- The stop lever at the foot of a swinging rider guard; it ends the swing at 0 and 90°.
- Datum: pivot axis. The pivot is a 29.7 mm steel post. The lever lies on the post's flange, which is 80 mm across.
- A steel sleeve, 30 bore and 40 outside, stands on the lever and carries the guard.
- Two fixed 12 mm pins stand 8 mm out of the flange, 31 mm from the axis. At either end of the swing a pin's centre is 13 mm to the side of the lever's middle line.
- Underneath it carries a round magnet, 10 mm across and 10 high, 49 mm from the axis, which passes outside the flange.
- Load: 900 N at the guard's end, 307 mm from the axis.
- 80 a year.

The pin pushes square to the lever's middle line, √(31² − 13²) = 28.1 mm from the axis. The pin force is 900 × 307 / 28.1 = 9.8 kN on a small lever, so I cut it from 10 mm S355. A flat profile with no bends needs only the laser.

A 46 mm disc with a 30.2 mm bore turns on the post and leaves a 3 mm ledge round the sleeve for its weld. From it a 20 mm wide finger reaches out 56 mm, far enough to hold the magnet beyond the flange.

Where the pins meet it, each side has a round seat of 12.6 mm diameter. A straight edge would touch a 12 mm pin along a line and dent; the seat spreads the force. The seats leave 14 mm of width, and 9.8 kN over 140 mm² is 70 MPa in shear. Where the finger joins the disc, 7.4 mm further in, bending gives 9.8 kN × 7.4 / 667 mm³ = 109 MPa.

CAD program (CadQuery, mm):

```python
"""Guard finger. A round seat on each side takes a stop pin."""

import math
import cadquery as cq

SIDES = (-1, 1)  # near, far

GUARD_STOP_R = 31
FINGER_T = 10
MAGNET_R = 49

finger = (
    cq.Workplane("XY", origin=(-MAGNET_R - 7, 0, 0))
    .box(MAGNET_R + 7, 20, FINGER_T, centered=(False, True, False))
    .edges("|Z")
    .fillet(5)
)

seats = (
    cq.Workplane("XY")
    .pushPoints([(-math.sqrt(GUARD_STOP_R ** 2 - 13 ** 2), s * 13.3) for s in SIDES])
    .circle(12.6 / 2)
    .extrude(FINGER_T)
)

bore = cq.Workplane("XY").circle(30.2 / 2).extrude(FINGER_T)

result = (
    cq.Workplane("XY")
    .circle(46 / 2)
    .extrude(FINGER_T)
    .union(finger)
    .cut(seats)
    .cut(bore)
)
```
